The left rear leg of a folding garden bench hangs from a hinge plate and swings 43 degrees between folded and open. Positions run along its middle line from the lower end.

- Crosspiece: round-ended tenon 33.9 × 9.9 × 17 mm at 96 mm, long side along the leg.
- Stop bar: 19.9 mm round, entering the inner face 18 mm at 455 mm; up to 1,260 N.
- Seat's guide pin: 10 mm, reaching 10.4 mm into the inner face. It slides from 231 mm (folded) to 430 mm (open) and pushes forward with 820 N. The bar, not the pin, must stop the seat. If the seat tips back, the pin must be caught within 15 mm.
- Hinge: 6 mm rivet at 610 mm, 1,200 N. The 3 mm plate lies 11 mm from the inner face and points squarely forward when folded. The front leg's edge is 21 mm ahead of the rivet.
- Floor: 173 N square to the leg, at 20 mm.
- Outdoors; 3,000 a year.

Much of this leg is a track for the guide pin. The groove is 11 mm wide and 12 mm deep. It runs on 3 mm past the open position, so the pin never becomes the stop, and it starts at 189.5 mm, below the folded pin. A notch 3 mm deep in the front wall catches the pin 12 mm down on a 45 degree ledge; its upper side slopes gently so the pin can climb out.

Weatherproof teak, 40 × 22 mm, is ample: 173 × 410 = 71 N m at the pin gives 13 MPa.

At the top, a 3.3 mm saw slot takes the hinge plate. Its floor slants, deeper at the front, so the leg can swing over the plate. The two cheeks bear the rivet at 1,200/(6 × 18.7) = 11 MPa. The round top reaches at most 20.6 mm from the rivet's centre, so it clears the front leg.

The bar is moulded, sawn to 625 mm and routed. Mortise and socket are 18 mm deep, leaving a 4 mm floor.

CAD program (OpenSCAD, mm):

```openscad
// Rear leg left.

$fn = 96;
eps = 0.01;

BAR_W = 40;             // section of legs and seat rails
BAR_T = 22;
EDGE_R = 3;
FOOT_R = BAR_W / 2;
MORTISE_DEPTH = 18;     // round-ended, with a chamfered mouth
MOUTH = 1;
GLUE = 0.1;
STRETCHER_MORTISE = [34, 10];
LEAN = 24;
STRETCHER_AT = 96;
PIVOT_AT = 444;
LINK_AT = 648;
REAR_L = 625;
HINGE_AT = 610;
GROOVE_FROM = 195;
GROOVE_W = 11;
GROOVE_DEPTH = 12;
OVERRUN = 3;            // the groove runs on past the open guide pin
NOTCH = 3;              // in its front wall, below that pin: catches a seat that tips back
NOTCH_FROM = 4;
NOTCH_AT = 12;
SLOPE = 4.5;
PIVOT_DROP = 8;         // holes below and above the rail's middle
PIN_RISE = 6;
SADDLE = 1;
STOP_D = 20;
HINGE_D = 6;
RIVET_PLAY = 0.2;
HINGE_BACK = 41;
LINK_SLOT = 3.3;
SLOT_FLOOR = 20;        // floor of the rear leg's kerf, below its rivet

// Side view of a bar that leans back: x runs up it, y behind it, and point lies at (along, behind).
// Gives [origin, x direction, y direction], each as [depth, height].
function frame(point, lean, along = 0, behind = 0) =
    let (x = [sin(lean), cos(lean)], y = [cos(lean), -sin(lean)])
    [point - along * x - behind * y, x, y];

function to_world(f, p) = f[0] + p[0] * f[1] + p[1] * f[2];

FRONT = frame([0, FOOT_R], LEAN, along = FOOT_R);
PIVOT = to_world(FRONT, [PIVOT_AT, 0]);
HINGE = to_world(FRONT, [LINK_AT, HINGE_BACK]);
SPLAY = acos((HINGE[1] - FOOT_R) / (HINGE_AT - FOOT_R));
SPREAD = LEAN + SPLAY;
REAR = frame(HINGE, -SPLAY, along = HINGE_AT);
SEAT = frame(PIVOT, SLOPE - 90, behind = -PIVOT_DROP);

// How far from its foot the rear leg passes a height above the rail's middle.
function on_rear_leg(height) =
    (height - (REAR[0] - SEAT[0]) * SEAT[2]) / (REAR[1] * SEAT[2]);

STOP_AT = on_rear_leg(BAR_W / 2 - SADDLE + (STOP_D - GLUE) / 2);
PIN_AT = on_rear_leg(PIN_RISE);
GROOVE_LINE = [[GROOVE_FROM, 0], [PIN_AT + OVERRUN, 0]];
NOTCH_LINE = [
    [PIN_AT - NOTCH_FROM, 0],
    [PIN_AT - NOTCH_AT, -NOTCH],
    [PIN_AT - NOTCH_AT - NOTCH, 0]
];
hand = -1;

// Round-ended bar with all its rims rounded
module bar() {
    hull()
        for (x = [FOOT_R, REAR_L - FOOT_R])
            translate([x, 0, -BAR_T / 2])
                rotate_extrude()
                    intersection() {
                        offset(r = EDGE_R) offset(delta = -EDGE_R)
                            square([BAR_W, BAR_T], center = true);
                        translate([0, -BAR_T])
                            square([BAR_W, 2 * BAR_T]);
                    }
}

module mortise() {
    r = STRETCHER_MORTISE[1] / 2;
    reach = STRETCHER_MORTISE[0] / 2 - r;

    hull()
        for (x = [-reach, reach])
            translate([x, 0, -MORTISE_DEPTH])
                cylinder(h = MORTISE_DEPTH + eps, r = r);
    hull()
        for (x = [-reach, reach])
            translate([x, 0, -MOUTH])
                cylinder(h = MOUTH + eps, r1 = r, r2 = r + MOUTH + eps);
}

module groove() {
    translate([0, 0, -GROOVE_DEPTH])
        linear_extrude(height = GROOVE_DEPTH + eps)
            for (line = [GROOVE_LINE, NOTCH_LINE])
                for (i = [0 : len(line) - 2])
                    hull()
                        for (p = [line[i], line[i + 1]])
                            translate([p[0], hand * p[1]])
                                circle(d = GROOVE_W);
}

// Slanted saw slot that swings over the link
module kerf() {
    translate([HINGE_AT, 0, -BAR_T / 2])
        rotate([0, 0, -hand * SPREAD])
            translate([-SLOT_FLOOR, -1.5 * BAR_W, -LINK_SLOT / 2])
                cube([2 * BAR_W, 3 * BAR_W, LINK_SLOT]);
}

difference() {
    bar();

    translate([STRETCHER_AT, 0, 0])
        mortise();

    groove();

    translate([STOP_AT, 0, -MORTISE_DEPTH])
        cylinder(h = MORTISE_DEPTH + eps, d = STOP_D);

    translate([HINGE_AT, 0, -BAR_T - eps])
        cylinder(h = BAR_T + 2 * eps, d = HINGE_D + RIVET_PLAY);

    kerf();
}
```
